Design the housing of a magnetic stirrer that also carries a reactor plate. Datum: centre of its underside, front is -y.

- Motor at the centre: base 26 mm across and 4 mm thick, M3 threads at (±8, 0) and (0, ±9.5). With its magnet rotor, 31 mm across, it is 24 mm tall. The magnets must turn 1 to 2 mm under the lid.
- Circuit board 28 x 60 mm, M3 screws on a 20 x 52 mm pattern; wires must not reach the rotor.
- Front: rocker switch, cut-out 13.5 x 8.5 mm in a panel of 2 mm at most; speed control with M7 bush, 300° of travel and a locating tab, 2.4 mm wide, 7.8 mm from its axis. Rear: M12 barrel socket with flats 11 mm apart.
- Above: a 2 mm lid and a plate at up to 50 °C, threaded M3 at (±43, ±43) for 30 mm screws that enter it by 2.6 mm. Both have 4 mm locating holes at (-8, -45) and (24, 45), 2.5 mm deep in the plate.
- A water tube passes 51.8 mm from the centre on three sides.
- Height up to 35 mm. 20 a year, no moulds.

Filament printing suits 20 a year with this many seats and openings. PETG bears about 70 °C, 20 more than the plate. It prints standing on its floor, without supports.

Board beside motor needs 46 mm from the centre to the inside; a 4 mm wall makes it 100 mm square, 1.8 mm clear of the water tube. The motor seat is 4.4 mm high, so the magnets end 1.6 mm below the 30 mm top. A 26.5 mm rim centres the motor. Round it stands a guard wall of 35 mm bore, open only toward the board. That gap is 30 mm wide and the wires run past it, so the guard alone does not keep them off the rotor, and the 1.5 mm between rotor and board is too little for a printed wall. The 8 mm ribs under the two lid pegs therefore have slots for 2.5 mm cable ties: the front one holds the speed control's wires, the rear one the motor's and the board's supply. The wiring's designer is asked to lay them so: the motor's wires low and taut to their tie, 80 to 90 mm long in all, the switch's round the guard's closed side, and elsewhere at most 10 mm of slack between a tie and either end. The way by the rotor is at least 14 mm longer, so no wire reaches it.

Corner columns take the long screws, with heads sunk 4.6 mm so that 2.6 mm reaches the plate. Two 3.7 mm pegs, 4 mm high, pass the lid and locate the plate; being off-centre, they allow one position only.

Bosses for the board have 4 mm holes for threaded inserts. Behind the switch the wall is thinned to 2 mm. Eleven ticks mark the speed dial, and slots in both sides let the motor's heat out.

The model, in FreeCAD:

```python
"""Stirrer case."""

import math
import FreeCAD as App
import Part
from FreeCAD import Vector

M3, M4 = 3, 4
CLEAR = {M3: 3.4, M4: 4.5}
SUNK_D = {M3: 6.72, M4: 8.96}  # ISO 10642 heads
SUNK_BELOW = 0.2  # countersunk heads lie this far under their face
LEAD_IN = 0.3
CASE, CASE_H, CASE_CORNER, CASE_WALL, CASE_FLOOR = 100, 30, 8, 4, 3
CASE_EDGE = 0.5
PRINT_PLAY = 0.5  # on a printed opening, over the part that it takes
LID_T = 2
COLUMN_D, COLUMN_PITCH, COLUMN_BLEND = 12, 86, 1.5
COLUMNS = [(x, y) for x in (-COLUMN_PITCH / 2, COLUMN_PITCH / 2) for y in (-COLUMN_PITCH / 2, COLUMN_PITCH / 2)]
CASE_SCREW_L, CASE_SCREW_GRIP = 30, 2.6  # from below, through column and lid into the plate
PEG_D, PEG_H, PEG_RIB_D = 3.7, 4, 8
PEGS = [(-8, -45), (24, 45)]
TIE_SLOT_W, TIE_SLOT_H, TIE_Y, TIE_Z = 1.5, 3.2, 43.75, 12  # for 2.5 mm cable ties, through the pegs' ribs
INSERT_D = 4
INSERT_HOLE_DEPTH = 5.5
MOTOR_SEAT_Z, MOTOR_RIM_D, MOTOR_RIM_H = 4.4, 35, 1
GUARD_WALL, GUARD_GAP, GUARD_END = 2, 0.8, 9  # keeps the wires off the rotor; open toward the board, where cable ties hold them back
MOTOR_OPENING = 6  # under the turning end of its shaft
VENT_W, VENT_H, VENT_PITCH, VENTS = 2, 14, 6, 7
PANEL_Z, CONTROL_X = 16, 22
CASE_SCREW_SUNK = CASE_H + LID_T + CASE_SCREW_GRIP - CASE_SCREW_L
MOTOR_BASE_D = 26
MOTOR_HOLES = [(8, 0), (-8, 0), (0, 9.5), (0, -9.5)]
BOARD_X, BOSS_D, BOSS_H = 31, 8, 4
BOARD_HOLES = [(x, y) for x in (-10, 10) for y in (-26, 26)]
PANEL_T = 2  # the thickest panel that the switch snaps into
POT_BUSH = 7
POT_TAB = 7.8
POT_TAB_HOLE = 3.2
POT_TURN = 300
TICKS, TICK_R, TICK_L, TICK_W, TICK_DEPTH = 11, 10.5, 2.5, 0.8, 0.4  # speed dial
SWITCH_CUT_L = 13.5
SWITCH_CUT_W = 8.5
SWITCH_PLAY, SWITCH_LEDGE = 0.2, 1.5
JACK_NECK = 12
JACK_FLATS = 11


def screw_hole(x, y, z):
    """Cutter for a countersunk M3 screw from below, with the wide end of its cone at z."""
    r = CLEAR[M3] / 2
    head_r = SUNK_D[M3] / 2 + SUNK_BELOW
    cone_h = head_r - r  # 90 degrees
    head = Part.makeCylinder(head_r, CASE_H, Vector(x, y, z - CASE_H))
    cone = Part.makeCone(head_r, r, cone_h, Vector(x, y, z))
    shank = Part.makeCylinder(r, CASE_H, Vector(x, y, z + cone_h))
    return head.multiFuse([cone, shank])


def panel_rectangle(width, height, y):
    """Upright rectangle round the switch's centre."""
    x0, x1 = -CONTROL_X - width / 2, -CONTROL_X + width / 2
    z0, z1 = PANEL_Z - height / 2, PANEL_Z + height / 2
    return Part.makePolygon([Vector(x0, y, z0), Vector(x1, y, z0), Vector(x1, y, z1), Vector(x0, y, z1), Vector(x0, y, z0)])


case = Part.makeBox(CASE, CASE, CASE_H, Vector(-CASE / 2, -CASE / 2, 0))
case = case.makeFillet(CASE_CORNER, [e for e in case.Edges if abs(e.CenterOfMass.z - CASE_H / 2) < 0.01])
case = case.makeChamfer(CASE_EDGE, [e for e in case.Edges if e.CenterOfMass.z < 0.01])

inside = CASE / 2 - CASE_WALL
room = Part.makeBox(2 * inside, 2 * inside, CASE_H, Vector(-inside, -inside, CASE_FLOOR))
room = room.cut(
    [Part.makeCylinder(COLUMN_D / 2, CASE_H, Vector(x, y, CASE_FLOOR)) for x, y in COLUMNS]
    + [Part.makeCylinder(PEG_RIB_D / 2, CASE_H, Vector(x, y, CASE_FLOOR)) for x, y in PEGS]
).removeSplitter()
blends = [
    e for e in room.Edges
    if abs(e.CenterOfMass.z - CASE_FLOOR - CASE_H / 2) < 0.01
    and math.isclose(max(abs(e.CenterOfMass.x), abs(e.CenterOfMass.y)), inside, abs_tol=0.001)
]
room = room.makeFillet(COLUMN_BLEND, blends)
case = case.cut(room)
case = case.cut([screw_hole(x, y, CASE_SCREW_SUNK - SUNK_BELOW) for x, y in COLUMNS])

peg = Part.makeCylinder(PEG_D / 2, PEG_H)
peg = peg.makeChamfer(CASE_EDGE, [e for e in peg.Edges if e.CenterOfMass.z > PEG_H - 0.01])
case = case.multiFuse([peg.translated(Vector(x, y, CASE_H)) for x, y in PEGS]).removeSplitter()

# motor seat, with a rim that centres the motor, and the guard round it
seat = Part.makeCylinder(MOTOR_RIM_D / 2, MOTOR_SEAT_Z + MOTOR_RIM_H)
guard_r = MOTOR_RIM_D / 2 + GUARD_WALL
guard_h = CASE_H - GUARD_GAP
guard = Part.makeCylinder(guard_r, guard_h).cut(Part.makeCylinder(MOTOR_RIM_D / 2, guard_h))
guard = guard.common(Part.makeBox(CASE / 2 + GUARD_END, CASE, CASE_H, Vector(-CASE / 2, -CASE / 2, 0)))
case = case.fuse(seat).removeSplitter()
case = case.fuse(guard).removeSplitter()
motor_r = (MOTOR_BASE_D + PRINT_PLAY) / 2
case = case.cut(Part.makeCone(motor_r, motor_r + LEAD_IN, MOTOR_RIM_H, Vector(0, 0, MOTOR_SEAT_Z)))
case = case.cut(Part.makeCylinder(MOTOR_OPENING / 2, CASE_H, Vector(0, 0, -CASE_H / 2)))
case = case.cut([screw_hole(x, y, 0) for x, y in MOTOR_HOLES])

# board bosses
boss_top = CASE_FLOOR + BOSS_H
case = case.multiFuse(
    [Part.makeCylinder(BOSS_D / 2, BOSS_H, Vector(BOARD_X + x, y, CASE_FLOOR)) for x, y in BOARD_HOLES]
).removeSplitter()
case = case.cut(
    [Part.makeCylinder(INSERT_D / 2, INSERT_HOLE_DEPTH, Vector(BOARD_X + x, y, boss_top - INSERT_HOLE_DEPTH)) for x, y in BOARD_HOLES]
)

# slots in the pegs' ribs, for the ties that hold the wires
for x, y in PEGS:
    corner = Vector(x - PEG_RIB_D, math.copysign(TIE_Y, y) - TIE_SLOT_W / 2, TIE_Z - TIE_SLOT_H / 2)
    case = case.cut(Part.makeBox(2 * PEG_RIB_D, TIE_SLOT_W, TIE_SLOT_H, corner))

# front: switch and speed control; rear: supply socket; sides: vents
front = -CASE / 2
switch = Part.Face(panel_rectangle(SWITCH_CUT_W + SWITCH_PLAY, SWITCH_CUT_L + SWITCH_PLAY, front))
case = case.cut(switch.extrude(Vector(0, CASE_WALL, 0)))
case = case.cut(Part.makeCylinder((POT_BUSH + PRINT_PLAY) / 2, CASE_WALL, Vector(CONTROL_X, front, PANEL_Z), Vector(0, 1, 0)))
case = case.cut(Part.makeCylinder(POT_TAB_HOLE / 2, CASE_WALL, Vector(CONTROL_X, front, PANEL_Z - POT_TAB), Vector(0, 1, 0)))

ledge_w, ledge_l = SWITCH_CUT_W + 2 * SWITCH_LEDGE, SWITCH_CUT_L + 2 * SWITCH_LEDGE
flare = CASE_WALL - PANEL_T  # 45 degrees
ledge = Part.makeLoft([
    panel_rectangle(ledge_w, ledge_l, front + PANEL_T),
    panel_rectangle(ledge_w + 2 * flare, ledge_l + 2 * flare, front + CASE_WALL),
], True, True)
case = case.cut(ledge)

tick = Part.makeBox(TICK_L, TICK_DEPTH, TICK_W, Vector(CONTROL_X + TICK_R - TICK_L / 2, front, PANEL_Z - TICK_W / 2))
ticks = []
for i in range(TICKS):
    angle = 90 - POT_TURN / 2 + i * POT_TURN / (TICKS - 1)
    ticks.append(tick.rotated(Vector(CONTROL_X, front, PANEL_Z), Vector(0, -1, 0), angle))
case = case.cut(ticks)

jack = Part.makeCylinder((JACK_NECK + PRINT_PLAY) / 2, CASE_WALL, Vector(-CONTROL_X, inside, PANEL_Z), Vector(0, 1, 0))
flats = JACK_FLATS + PRINT_PLAY
jack = jack.common(Part.makeBox(2 * JACK_NECK, CASE_WALL, flats, Vector(-CONTROL_X - JACK_NECK, inside, PANEL_Z - flats / 2)))
case = case.cut(jack)

r = VENT_W / 2
h = VENT_H / 2 - r
outline = Part.Wire([
    Part.LineSegment(Vector(0, r, -h), Vector(0, r, h)).toShape(),
    Part.Arc(Vector(0, r, h), Vector(0, 0, h + r), Vector(0, -r, h)).toShape(),
    Part.LineSegment(Vector(0, -r, h), Vector(0, -r, -h)).toShape(),
    Part.Arc(Vector(0, -r, -h), Vector(0, 0, -h - r), Vector(0, r, -h)).toShape(),
])
vent = Part.Face(outline).extrude(Vector(CASE_WALL, 0, 0))
case = case.cut([
    vent.translated(Vector(x, (i - (VENTS - 1) / 2) * VENT_PITCH, PANEL_Z))
    for x in (inside, -CASE / 2)
    for i in range(VENTS)
])

result = case.removeSplitter()
Part.show(result)
```
